Please design the sheet that closes the left end of a beading machine's electrical bay. Take the middle of the sill's top edge as datum. The opening is 396 mm wide between two corner posts, and 489 mm high from the sill to the underside of a crossbar. The panel is welded to the posts.

A cable socket stands outside on a small shelf that is welded to the panel. Its M20 nipple comes through 93 mm right of the datum, seen from outside with the operator's side on the right, and 118 mm up; a lock nut grips it from inside. Two bars inside, also welded on, bring it half the weight of a 10 kg switchgear plate.

The workshop air carries dust and scale, which must stay out. We need 60 a year.

The panel has to close an opening, carry about 5 kg and let one nipple through. A flat sheet does that, so I take 2 mm DC01, laser cut, and weld it in before the frame is painted.

A sheet exactly as big as the opening, 396 x 489 mm, may not go in, because a welded frame is easily 1 mm out. So I cut it to 394 x 487 mm: stood on the sill, it has 1 mm at each post, which the weld bridges, and 2 mm under the crossbar. The posts and the welded bars stiffen it, so it needs no folded edges. There are no air slots, because dust and scale would come in through them. They would also come in along the sill and the crossbar, where nothing is welded, so all four edges get a bead of paintable seam sealant between welding and painting.

The only hole is 20.5 mm across, at 93 mm to the side and 118 mm above the sill. That leaves 0.25 mm all round the M20 nipple, and the lock nut covers the gap. The laser cuts hole and outline in one go, so the hole's place needs no marking out. Shelf and bars are welded to plain sheet and need no slots of their own.

CAD program (build123d, mm):

```python
"""Left end panel. Origin on the middle of the sill; z = 0 is the outer face, and +x points away from the operator's side.
The cable socket's nipple enters through the hole. All four edges are sealed between welding and painting.
"""

from build123d import *

BASE_W = 460
FOOT_T = 8
TUBE = 30
Z_DECK, DECK_T = 555, 8
SHEET = 2
Y_FRAME = BASE_W / 2 - SHEET
Y_INNER = Y_FRAME - TUBE
Z_SILL, Z_FRAME = FOOT_T + TUBE, Z_DECK - DECK_T
HEAD_BAR_T = 20
PLAY = 1  # at each post, and twice as much under the crossbar
SOCKET_Y = -93
Z_SHELF = 134
SOCKET_NIPPLE_Z = 22


def holes(places, diameter):
    """Round holes in the sketch that is being drawn."""
    with Locations(*places):
        Circle(diameter / 2, mode=Mode.SUBTRACT)


with BuildPart() as part:
    with BuildSketch():
        Rectangle(2 * (Y_INNER - PLAY), Z_FRAME - HEAD_BAR_T - Z_SILL - 2 * PLAY, align=(Align.CENTER, Align.MIN))
        holes([(SOCKET_Y, Z_SHELF + SOCKET_NIPPLE_Z - Z_SILL)], 20.5)
    extrude(amount=SHEET)

result = part.part
```
